- Keeps a robot's battery in place while the robot drives, brakes and is knocked or carried about.
- Datum: chassis top, below the pack's middle.
- Pack: 152 x 90 x 88 mm, 1.95 kg, smooth plastic case with 3 mm edges. It stands on a foam pad, 5 mm thick when free, to be squeezed to 3.5 mm.
- Chassis: one M4 nut beyond each short side of the pack, 88.5 mm from its middle; the plate ends about 96 mm from the middle on one side.
- Ribs of the cover above: 97.5 mm up.
- The lead leaves from a short side, 30 mm off the centre line and 67 mm up.
- Loads: 5 g in any level direction, about 100 N.
- The pack must come out upward after a few screws.
- 3,000 pieces a year.

Two nuts are all that hold the pack, so one piece must stop it in every direction. A cross cut from 2 mm aluminium sheet does this: the long arm is bent down both short sides to feet on the chassis, and the short arm ends in tabs over the long sides.

The sheet is 40 mm wide, which leaves the lead free beside it. Legs and tabs stand 0.5 mm off the case. The inside height is 91.5 mm, the pack's 88 plus 3.5 for the foam, so tightening the screws squeezes the pad and the pack cannot rattle. The top lies 93.5 mm up, 4 mm under the ribs.

The tabs reach down 20 mm. If one takes the whole 100 N at its middle, about 9 mm below the bend, it sees 100 x 9 / (40 x 2² / 6) = 34 MPa.

The feet have 5 mm holes for M4, which take up the error of four bends in a row. Two screws free the pack.

CAD program (CadQuery, mm):

```python
"""Battery strap. The origin is on the underside of its top, over the pack's middle and 91.5 mm above the chassis; z points up."""

import cadquery as cq

SHEET_T = 2
FOOT_L = 19
FOOT_HOLE = 12
BATTERY_SIZE = (152, 90, 88)
FOAM_GAP = 3.5
STRAP_W = 40
STRAP_TAB = 20
STRAP_HALF = BATTERY_SIZE[0] / 2 + 0.5 + SHEET_T

t = SHEET_T
high, across = FOAM_GAP + BATTERY_SIZE[2] + t, BATTERY_SIZE[1] / 2 + 0.5 + t
floor = t - high
leg_in = STRAP_HALF - t

# Top, legs and feet; the bends' inner radius is the thickness
strap = (
    cq.Workplane("XZ")
    .moveTo(0, t)
    .lineTo(STRAP_HALF - 2 * t, t)
    .tangentArcPoint((2 * t, -2 * t))
    .lineTo(STRAP_HALF, floor + 2 * t)
    .tangentArcPoint((t, -t))
    .lineTo(leg_in + FOOT_L, floor + t)
    .lineTo(leg_in + FOOT_L, floor)
    .lineTo(STRAP_HALF + t, floor)
    .tangentArcPoint((-2 * t, 2 * t))
    .lineTo(leg_in, -t)
    .tangentArcPoint((-t, t))
    .lineTo(0, 0)
    .close()
    .extrude(STRAP_W / 2, both=True)
    .mirror("YZ", union=True)
)

# Side tabs
tabs = (
    cq.Workplane("YZ")
    .moveTo(0, t)
    .lineTo(across - 2 * t, t)
    .tangentArcPoint((2 * t, -2 * t))
    .lineTo(across, t - STRAP_TAB)
    .lineTo(across - t, t - STRAP_TAB)
    .lineTo(across - t, -t)
    .tangentArcPoint((-t, t))
    .lineTo(0, 0)
    .close()
    .extrude(STRAP_W / 2, both=True)
    .mirror("XZ", union=True)
    .edges("|Y").edges("<Z").fillet(4)
)

# The short upright edges are the feet's corners and the corners between strap and tabs
body = strap.union(tabs).edges("|Z").filter(lambda e: e.Length() < 2 * t).fillet(4)

holes = (
    cq.Workplane("XY", origin=(0, 0, floor))
    .rarray(2 * (leg_in + FOOT_HOLE), 1, 2, 1)
    .circle(2.5)
    .extrude(t)
)

result = body.cut(holes)
```
